Design the band that draws two exhaust pipe ends together. Datum: the pipe's axis and the V's middle plane; angles run from +X, and the opening faces −Y.

- Pipes: rims 86 mm across must pass when open. Tight, the outer cones, at 40° to the joint's plane, are 9 mm apart at that diameter.
- M8 bolt: parallel to X at Y −56.5, pulling up to 7.3 kN. Its head and a washer, both 14 mm wide, are forks that stand astride your crest and reach 9 mm inward of the bolt. They bear at X ±24 when open and stay square to the bolt while the band's ends lean 10°. Travel 26 mm.
- Bridge: a 0.8 mm V from −119° to −49°, flush inside with your V, fixed at −54° by a notch 3.5 mm wide and 2.7 mm deep in each edge, sliding at the other end. Three 0.2 mm hooks lie over its upper edge, 2.5 mm long.
- Seal ring: hooked over your upper edge; a 3 mm wide tab at 55° must stop it turning.

Flanges reach 750 °C, with road salt. Fitted once. 300,000 a year.

The band must flex shut, carry 7.3 kN and stand hot salt, so I use 304 strip, 1.5 mm, cold rolled to 500 MPa. The V's section of 29 mm² sees 250 MPa. Both figures are for a cold band: near 750 °C 304 yields at about 100 MPa, so the pull relaxes in service, and hot salt can crack the strained strip. Heat cycles with salt must show what pull is left. Open, its edges leave 88 mm for the 86 mm rims.

Both ends step out by 0.85 mm square to the flank, which takes the bridge and 0.05 mm of play. The step starts earlier at the sliding end, to leave the bridge room to run in. A relief 0.4 mm deep under the upper edge passes over the bridge's hooks. At −54° each edge is sheared 0.7 mm inward to hold the bridge.

The ears are dishes 9 mm deep, with over eight times the section modulus of flat strip. 7.3 kN on the rims, 3 mm outside the crest, is 22 N·m. On the 25 mm³ of a dish 5.5 mm deep that would be 880 MPa against 500; on the 45 mm³ here it is about 490 MPa, which leaves little in hand. Head and washer bear at X ±24, so the depth is gained toward the gap: the ears' faces stand at X ±15, square to the bolt, and their holes have no collars. After 26 mm of travel and 10° of lean the ears are still 1.7 mm apart. Faces nearer the middle would cover the bridge's outer hooks, which are folded over its edge once it lies in the band. The ears' rims have a ridge 3 mm inward of the bolt, on which head and washer rock. The 9.5 mm holes leave room for the lean. A notch 9.5 mm wide at 55° takes the ring's tab.

A progressive die cuts, bends and curls the strip. The flanks are closed in afterwards.

CAD program (CadQuery, mm):

```python
"""Band."""

from math import cos, radians, sin, tan
import cadquery as cq

WALL = 1.5
CREST_R = 52
HALF_WIDTH = 7.25
FLANK = 40  # half angle of the V
BEND_R = 1.5
STEP_HEAD, STEP_NUT, STEP_ARC = -34, 199, 4  # both ends step out, to take the bridge
NOTCH_AT, NOTCH_W, NOTCH_DEPTH, NOTCH_R = 55, 9.5, 1.5, 1
STAKE_AT, STAKE_D, STAKE_DEPTH = -54, 3.5, 0.7  # each edge is sheared half through, into a notch of the bridge
RELIEF_W, RELIEF_DEPTH = 2, 0.4  # coined under the upper edge of both ends, which thus pass over the hooks on the bridge
BOLT_Y = -56.5
EAR_X = 15  # their faces, each side of the middle: nearer, they would cover the bridge's outer hooks
EAR_R, EAR_DEPTH = 7, 9  # the depth lets the rims carry the bolt's pull
SLOPE = 15  # inward of the bolt, the rim slopes by this angle, which is more than the ends lean
RIDGE_AT = 3  # where the rim's slope begins: head and washer rock on this ridge and stay square to the bolt
GUSSET_AT, GUSSET = 10, 25  # past the fork, both rims turn back by this angle and run into the flanks
EAR_HOLE = 9.5  # without a collar, which would take up the gap
BRIDGE_WALL, BRIDGE_PLAY = 0.8, 0.05  # V lies in V and finds its own seat
RIM_R = 43.5
CONE = [(38.5, 5.6), (40, 4.5), (41, 3.3), (RIM_R, 1.2)]
FORK_CORNER = 1
SIN, COS = sin(radians(FLANK)), cos(radians(FLANK))
UP_FLANK, OFF_FLANK = cq.Vector(COS, -SIN), cq.Vector(SIN, COS)  # along and square to the upper flank
APEX_R = CREST_R - WALL - BEND_R + BEND_R / SIN  # where the inner flanks would meet
EDGE_Z = HALF_WIDTH - WALL * COS
EDGE_R = APEX_R - EDGE_Z * COS / SIN
STEP = (BRIDGE_WALL + BRIDGE_PLAY) / SIN  # so the bridge's V is flush with the band's
SEAT_X, EAR_L = EAR_X + EAR_DEPTH, 3 * EAR_R
EAR_FACE = cq.Plane(origin=(EAR_X, BOLT_Y, 0), xDir=(0, 1, 0), normal=(1, 0, 0))


def radial(angle, out=0):
    """The plane through the pipe's axis at that angle: x is the radius, y the height."""
    c, s = cos(radians(angle)), sin(radians(angle))
    return cq.Plane(origin=(out * c, out * s, 0), xDir=(c, s, 0), normal=(s, -c, 0))


def vee(off=0, past=0):
    """The corners of the V: so far off its inner face, and drawn on past its edges."""
    x, z, _ = (cq.Vector(EDGE_R, EDGE_Z) + OFF_FLANK * off - UP_FLANK * past).toTuple()
    return [(x, -z), (APEX_R + off / SIN, 0), (x, z)]


def filled(points, radius, bore=CREST_R / 2):
    """The section between a bore and a line with a round crest."""
    outline = [*points, (bore, points[-1][1]), (bore, points[0][1]), points[0]]
    return cq.Sketch().polygon(outline).vertices(">X").fillet(radius)


def turned(section, at, arc, out=0):
    """The section revolved about the pipe's axis, from one angle on by an arc."""
    return cq.Workplane(radial(at, out)).placeSketch(section).revolve(arc, (-out, 0, 0), (-out, 1, 0))


def hoop(section):
    """The section swept round the pipe, with a step outward before each ear."""
    swept = turned(section, STEP_HEAD, STEP_NUT - STEP_HEAD)
    swept = swept.union(turned(section, STEP_NUT + STEP_ARC, 360 + STEP_HEAD - STEP_NUT - 2 * STEP_ARC, STEP))
    for at, arc in ((STEP_HEAD, -STEP_ARC), (STEP_NUT, STEP_ARC)):
        ends = [section.moved(cq.Location(plane)) for plane in (radial(at), radial(at + arc, STEP))]
        swept = swept.union(cq.Workplane().placeSketch(*ends).loft())
    return swept


def stake_planes():
    """On both edges, on the inside of the stepped flanks, facing out; y runs up the flank."""
    plane = radial(STAKE_AT, STEP)
    return [
        cq.Plane(
            origin=plane.toWorldCoords((EDGE_R, side * EDGE_Z, 0)),
            xDir=plane.zDir * side,
            normal=plane.xDir * SIN + plane.yDir * (side * COS),
        )
        for side in (-1, 1)
    ]


def kinked(x, at, to):
    """A line in plan, from beyond the ear's tip inward: square to the bolt, then sloping. At and to count from the bolt's axis."""
    return [(x, BOLT_Y - 2 * EAR_R), (x, BOLT_Y + at), (x - (to - at) * tan(radians(SLOPE)), BOLT_Y + to)]


def dish(inset):
    """All that lies behind the head ear's outer skin, or so far inside it: a round tip, and a channel that runs in to the band."""
    half, radius = EAR_R - inset, BEND_R + WALL - inset
    origin = (EAR_X + inset, BOLT_Y, 0)
    section = (
        cq.Workplane("XZ", origin=origin)
        .center(EAR_X / 2, 0)
        .rect(EAR_X - 2 * radius, 2 * (half - radius))
        .offset2D(radius)
        .val()
    )
    channel = cq.Solid.extrudeLinear(section, [], cq.Vector(0, EAR_L, 0))
    upper_half = (
        cq.Sketch()
        .polygon([(0, 0), (EAR_X, 0), (EAR_X, half), (0, half), (0, 0)])
        .vertices(">Y")
        .fillet(radius)
    )
    tip = cq.Workplane("XZ", origin=origin).placeSketch(upper_half).revolve(180, (0, 0, 0), (1, 0, 0))
    return cq.Workplane(obj=channel).union(tip)


def ear():
    """The ear at the bolt's head: a dish with a turned rim."""
    *rim, root = kinked(SEAT_X, RIDGE_AT, GUSSET_AT)
    toe = (root[0] + EAR_L * sin(radians(GUSSET)), root[1] + EAR_L * cos(radians(GUSSET)))
    plan = (
        cq.Workplane("XY", origin=(0, 0, -HALF_WIDTH))
        .polyline([*rim, root, toe, (0, toe[1]), (0, rim[0][1])])
        .close()
        .extrude(2 * HALF_WIDTH)
        .edges(cq.selectors.NearestToPointSelector((root[0], root[1], 0)))
        .fillet(FORK_CORNER)
    )
    hole = cq.Workplane(EAR_FACE).workplane(offset=-EAR_X).circle(EAR_HOLE / 2).extrude(2 * EAR_X)
    return dish(0).cut(dish(WALL)).intersect(plan).cut(hole)


right, (lower, _, upper) = ear(), vee(2 * WALL)

gap = (
    cq.Workplane("XY", origin=(0, BOLT_Y, -CREST_R))
    .rect(2 * (EAR_X + WALL), 2 * CREST_R)
    .extrude(2 * CREST_R)
)
trough = hoop(filled([lower, *vee(), upper], BEND_R))
band = (
    hoop(filled(vee(WALL, WALL), BEND_R + WALL, CONE[0][0]))
    .cut(gap)
    .union(right)
    .union(right.mirror("YZ"))
    .cut(trough)
)

relief = cq.Sketch().push([(EDGE_R, EDGE_Z)]).rect(2 * RELIEF_W, 2 * RELIEF_DEPTH, -FLANK)
band = band.cut(turned(relief, -180 - STAKE_AT, 180 + 2 * STAKE_AT, STEP))

notch = (
    cq.Workplane(cq.Plane(origin=(0, 0, -CREST_R), xDir=(cos(radians(NOTCH_AT)), sin(radians(NOTCH_AT)), 0), normal=(0, 0, 1)))
    .center(EDGE_R, 0)
    .rect(2 * NOTCH_DEPTH, NOTCH_W)
    .extrude(2 * CREST_R)
    .edges("|Z")
    .fillet(NOTCH_R)
)
band = band.cut(notch)

for plane in stake_planes():
    dent = cq.Workplane(plane).workplane(offset=WALL - STAKE_DEPTH).circle(STAKE_D / 2).extrude(2 * STAKE_DEPTH)
    stake = (
        cq.Workplane(plane)
        .workplane(offset=-STAKE_DEPTH)
        .moveTo(STAKE_D / 2, 0)
        .threePointArc((0, STAKE_D / 2), (-STAKE_D / 2, 0))
        .close()
        .extrude(2 * STAKE_DEPTH)
    )
    band = band.cut(dent).union(stake)

result = band
```
